Two openings cool the electronics cabinet of a factory robot, one for air in and one for air out. Each needs a cover on the outside of the wall.

- Wall: 1.52 mm steel with a 114 mm round opening.
- Inside the wall sits a 120 mm fan, 25 mm deep. Four M4 × 35 screws at 105 mm square pitch come out through fan and wall, and must hold both fan and cover.
- A 4 mm filter mat has to be held between cover and wall, and be exchangeable.
- Splashes from above or from straight ahead must not reach the fan, nor may fingers.
- The cover may stand out 45 mm at most, to stay behind the deck's edge.
- 240 a year; the same cover for both openings.

At 240 a year a mould for louvres and blind posts doesn't pay, so the cover is sintered in PA12, which needs no tool and no supports.

The frame is 166 × 144 mm and 13 mm deep, which covers the fan's square. Twelve slats at 11 mm pitch fall outward at about 48°. Each spans 12.6 mm of height, so neighbours overlap by 1.6 mm: no level line leads in, and water runs off outward. The gap between slats is under 6 mm, too narrow for a finger.

The slats stop 4 mm short of the wall, which makes the filter's pocket. Four 10 mm posts stand through the mat and locate it. Their blind 5 mm holes take M4 threaded inserts. The screws reach 35 − 25 − 1.5 = 8.5 mm into holes 9.3 mm deep, so they clamp before they bottom, and none shows outside.

The part in build123d (millimetres):

```python
"""Vent grille. Against the wall at z = 0, y up."""

import math
from dataclasses import dataclass
from build123d import *

PITCH = {3: 0.5, 4: 0.7, 5: 0.8, 6: 1, 8: 1.25, 10: 1.5, 12: 1.75, 20: 2.5, 9.728: 0.907, 13.157: 1.337}
UP = (0, 0, 1)
VENT = (166, 144)
VENT_DEPTH = 13
VENT_SLATS = 12
FAN_PITCH = 105


@dataclass(frozen=True)
class Drilling:
    """kind: drill, flat (flat-bottomed), ream, tap (blind), tap through or mark (a notch in an edge). Threads are drawn at the major diameter."""

    at: tuple
    along: tuple
    d: float
    depth: float
    kind: str = "drill"
    sink: float = 0

    core = property(lambda h: round(h.d - PITCH[h.d], 1) if "tap" in h.kind else h.d)
    drilled = property(lambda h: h.depth + (3 * PITCH[h.d] if h.kind == "tap" else 0))


def corners(x, y):
    return [(a * x / 2, b * y / 2) for a in (-1, 1) for b in (-1, 1)]


def holes_at(points, z, along, d, depth, kind="drill", sink=0):
    return [Drilling((x, y, z), along, d, depth, kind, sink) for x, y in points]


def drill(holes):
    """Takes the holes out of the part that is being built."""
    for wide in (False, True):
        tools = []
        for h in holes:
            axis = Plane(h.at, z_dir=h.along)
            if wide:
                tools.append(Solid.make_cylinder(h.d / 2, h.depth, axis))
            elif h.kind == "tap":
                tools.append(Solid.make_cylinder(h.core / 2, h.drilled, axis))
            elif h.sink:
                tools.append(Solid.make_cone(h.sink / 2, h.d / 2, (h.sink - h.d) / 2, axis))
        if tools:
            add(tools, mode=Mode.SUBTRACT)


def outline(points, plane=Plane.XY):
    """A face through corners (u, v), or (u, v, radius)."""
    face = Face(Wire.make_polygon([p[:2] for p in points]))
    for u, v, radius in (p for p in points if len(p) == 3):
        face = face.fillet_2d(radius, [min(face.vertices(), key=lambda c: math.hypot(c.X - u, c.Y - v))])
    return plane.from_local_coords(face if face.normal_at().Z > 0 else -face)


def rod(d, z0, z1, x=0, y=0, mode=Mode.ADD):
    add(Solid.make_cylinder(d / 2, z1 - z0, Plane((x, y, z0))), mode=mode)


def block(x0, x1, y0, y1, z0, z1, mode=Mode.ADD):
    add(Solid.make_box(x1 - x0, y1 - y0, z1 - z0, Plane((x0, y0, z0))), mode=mode)


def rounded_rectangle(w, h, radius, z=0, x=0, y=0):
    return outline([(x + a * w / 2, y + b * h / 2, radius) for a, b in ((-1, -1), (1, -1), (1, 1), (-1, 1))], Plane.XY.offset(z))


w, h = VENT
pitch = (h - 12) / VENT_SLATS
with BuildPart() as grille:
    extrude(rounded_rectangle(w, h, 4), VENT_DEPTH)
    block(4 - w / 2, w / 2 - 4, 6 - h / 2, h / 2 - 6, 0, VENT_DEPTH, Mode.SUBTRACT)
    for k in range(VENT_SLATS):
        y = 6 - h / 2 + k * pitch + 1.5
        extrude(outline([(y, VENT_DEPTH), (y + 2.6, VENT_DEPTH), (y + pitch + 1.6, 4), (y + pitch - 1, 4)], Plane.YZ), w / 2 - 2, both=True)
    for x, y in corners(FAN_PITCH, FAN_PITCH):
        rod(10, 0, 10.5, x, y)
    drill(holes_at(corners(FAN_PITCH, FAN_PITCH), 0, UP, 5, 9.3))

result = grille.part
```
